- Lines one side of a roller lane: steers a 100 kg drum and keeps hands off the belts at the rollers' ends.
- Datum: the rail's lane-side face, y = 0, toward the lane positive; roller axes z = 0; lane's middle x = 0. Millimetres.
- Lane's edge: y = 43. Neighbouring covers' top: z = 92.
- Rail: 4.5 holes at x = −280, −60 and 200, z = 75; screws come from behind.
- Rollers: 54 across, at x = ±45, ±135, ±225 and ±315, already in place. The 54 ends at y = 53; from y = 50 to 7 they have 43 mm heads, on which the belts run between y = 18 and 39.
- Light-beam sensors: 12 across, at x = −190, 60 and 325, z = 76, from the rail to y = 39; they look across the lane.
- A wall closes the end at x = −356. Its flange, 4 thick, lies on the rail as far as x = −327 and up to z = 89. At the other end a wall reaches x = 360 but only z = 19; the guide closes the rest.
- The drum leans with up to 50 N. Wet cleaning. 200 a year.

The rollers are in place first, so the cover must drop over them. Its face has eight 47 mm slots, open at the bottom, and so needs no split cover. The rollers' 54 mm part ends 10 mm before the face, and only their 43 mm heads pass through it. Slots of 58 mm, wide enough for the 54 mm part, would leave 7.5 mm round the heads: a fingertip would get in there and meet a belt 4 mm behind the face's front, where ISO 13857 asks for 20 mm. The 2 mm that 47 mm slots leave over and beside the heads is too narrow for a finger. Under the heads the slots have to stay open, and a finger pushed over 40 mm down between two rollers could still reach a belt, so the robot must be switched off before hands clean there.

One 1.5 mm sheet of 304 is folded into an inverted channel: the face at the lane's edge, a flat top level with the covers beside it, and a lip on the rail. The folds stiffen the face against the drum. Weld nuts on the lip take M4 screws from behind the rail, so the lane side stays smooth to wipe.

Three 38 × 10 mm windows let the light beams through, and notches in the lip clear their barrels. At the open end a tab folds round to the rail and closes the gap above the low wall. Exposed edges are brushed and broken by 0.3 mm, because hands wipe along them.

The part in build123d (millimetres):

```python
"""Rear guide. The rail's lane-side face lies at y = -283, with the lane toward +y, and the roller axes at z = 468; x is as in the brief.

guide_cover draws it for the front side of the lane, at +y, and make_rear_guide mirrors it."""

import math
from functools import cache
from build123d import *

SIDES = (1, -1)
WELD_NUT = {4: (9, 3.2, 6, 0.55), 5: (10, 4, 7, 0.7), 6: (11, 5, 8, 0.75), 8: (14, 6.5, 10.5, 0.8)}  # DIN 929: flats, height, pilot, its length
WELD_HOLE = {d: nut[2] for d, nut in WELD_NUT.items()}
SKIN_T = 1.5
END_T = 4
EDGE_BREAK, SCREW_HOLE = 0.3, 12  # brushing breaks the cut edges of large sheets that a hand meets; holes under that size stay square
PLAY = 0.05  # margin for picking edges by their place
DECK_X, LANE_Y, RAIL_Y = 360, 240, 283
DECK_Z1 = 560
BEAM_X, BEAM_Z, BEAM_WINDOW = (325, 60, -190), 544, (38, 10)
GUIDE_Z0, GUIDE_SLOT, GUIDE_LIP_Z = 440, 47, 533  # a slot leaves 2 over and beside a roller's 43 mm head, too little for a finger
GUIDE_SCREW_X, GUIDE_SCREW_Z = (-280, -60, 200), 543
WEDGE_Z = (410, 487)
ROLLER_D, ROLLER_PITCH, ROLLER_COUNT, ROLLER_Z = 54, 90, 8, 468
ROLLER_X = [(k - (ROLLER_COUNT - 1) / 2) * ROLLER_PITCH for k in range(ROLLER_COUNT)]


def tand(angle):
    return math.tan(math.radians(angle))


def frame(origin, z, x=None):
    """A place whose z (and x) point the given ways."""
    return Plane(origin=origin, z_dir=z, x_dir=x).location


def block(x, y, z):
    """A box between three pairs of coordinates."""
    return Solid.make_box(*(abs(b - a) for a, b in (x, y, z)), Plane((min(x), min(y), min(z))))


def drills(places, d, depth):
    """Round tools that reach from each place along its -z."""
    return [place * Pos(0, 0, -depth) * Solid.make_cylinder(d / 2, depth) for place in places]


def bent_line(points, radii, shift=0):
    """Edges along points with an arc at each corner, shifted to the left of the way they run."""
    corners = [Vector(*p) for p in points]
    ways = [(b - a).normalized() for a, b in zip(corners, corners[1:])]
    left = [Vector(-w.Y, w.X) * shift for w in ways]
    edges, start = [], corners[0] + left[0]
    for k, r in enumerate(radii):
        reach = r * tand(ways[k].get_angle(ways[k + 1]) / 2)
        enter, leave = corners[k + 1] - ways[k] * reach + left[k], corners[k + 1] + ways[k + 1] * reach + left[k + 1]
        edges += [Edge.make_line(start, enter), Edge.make_tangent_arc(enter, ways[k], leave)]
        start = leave
    return [*edges, Edge.make_line(start, corners[-1] + left[-1])]


def fold(plane, points, t, span, radius=None):
    """Sheet whose mid-line runs through points on plane, bent at each corner, and reaching over span along the normal."""
    inner = radius if isinstance(radius, list) else [radius or t] * (len(points) - 2)
    one, other = (bent_line(points, [r + t / 2 for r in inner], s * t / 2) for s in SIDES)
    with BuildPart() as sheet:
        with BuildSketch(plane.offset(min(span))):
            with BuildLine():
                add([*one, *other])
                Line(one[0] @ 0, other[0] @ 0)
                Line(one[-1] @ 1, other[-1] @ 1)
            make_face()
        extrude(amount=abs(span[1] - span[0]), dir=plane.z_dir)
    return sheet.part


def cut_edges(sheet):
    """The edges of a sheet's outline and windows, on both of its sides and round its bends; screw holes are left out."""
    faces, edges = list(sheet.faces().sort_by(SortBy.AREA)), []
    for _ in SIDES:
        side = [faces.pop()]
        for face in side:
            for edge in face.edges().filter_by(GeomType.LINE):
                onward = [f for f in faces if edge in f.edges() and f.normal_at(edge @ 0.5).dot(face.normal_at(edge @ 0.5)) > 0.999]
                side += onward
                faces = [f for f in faces if f not in onward]
        rims = [edge for face in side for wire in (face.outer_wire(), *[w for w in face.inner_wires() if w.length > math.pi * SCREW_HOLE]) for edge in wire.edges()]
        edges += [edge for edge in rims if rims.count(edge) == 1]
    return edges


def guide_screws(s, y):
    return [frame((x, s * y, GUIDE_SCREW_Z), (0, s, 0)) for x in GUIDE_SCREW_X]


def guide_cover(brushed):
    """Hides the rollers' ends and guides the drum; drawn for the front."""
    t, face, top, back = SKIN_T, LANE_Y + SKIN_T / 2, DECK_Z1 - SKIN_T / 2, RAIL_Y - SKIN_T / 2
    closed, bend = END_T + 0.5 - DECK_X, DECK_X - 2 * t
    with BuildPart() as cover:
        add(fold(Plane.YZ, [(face, GUIDE_Z0), (face, top), (RAIL_Y - 2 * t, top)], t, (closed, bend - t)))
        add(fold(Plane.YZ, [(RAIL_Y - 10, top), (back, top), (back, GUIDE_LIP_Z)], t, (ROLLER_X[0], bend - 8)))
        add(block((bend - t, DECK_X), (LANE_Y + 3 * t, RAIL_Y - 2 * t), (DECK_Z1 - t, DECK_Z1)))
        add(fold(Plane.XY, [(bend - 20, face), (DECK_X - t / 2, face), (DECK_X - t / 2, RAIL_Y - 0.5)], t, (WEDGE_Z[1] + 0.5, DECK_Z1 - 3 * t)))
        with BuildSketch(Plane.XZ.offset(-LANE_Y)):
            with Locations(*[(x, ROLLER_Z) for x in ROLLER_X]):
                Circle(GUIDE_SLOT / 2)
                Rectangle(GUIDE_SLOT, ROLLER_D, align=(Align.CENTER, Align.MAX))
            with Locations(*[(x, BEAM_Z) for x in BEAM_X]):
                RectangleRounded(*BEAM_WINDOW, 2)
        extrude(amount=-t, mode=Mode.SUBTRACT)
        with BuildSketch(Plane.XZ.offset(-RAIL_Y)):  # the lip clears the light beams' barrels
            with Locations(*[(x, BEAM_Z - 10) for x in BEAM_X]):
                SlotCenterToCenter(20, 15, rotation=90)
        extrude(amount=t, mode=Mode.SUBTRACT)
        add(drills(guide_screws(1, RAIL_Y), WELD_HOLE[4], t), mode=Mode.SUBTRACT)
        if brushed:  # but for the lip, which lies hidden on the rail
            chamfer([e for e in cut_edges(cover.part) if e.center().Y < RAIL_Y - 2 * t + PLAY or e.center().X > bend - t], EDGE_BREAK)
    return cover.part


@cache
def make_rear_guide(brushed=True):
    with BuildPart() as cover:
        add(guide_cover(brushed))
        mirror(about=Plane.XZ, mode=Mode.REPLACE)
    return cover.part


result = make_rear_guide()
```
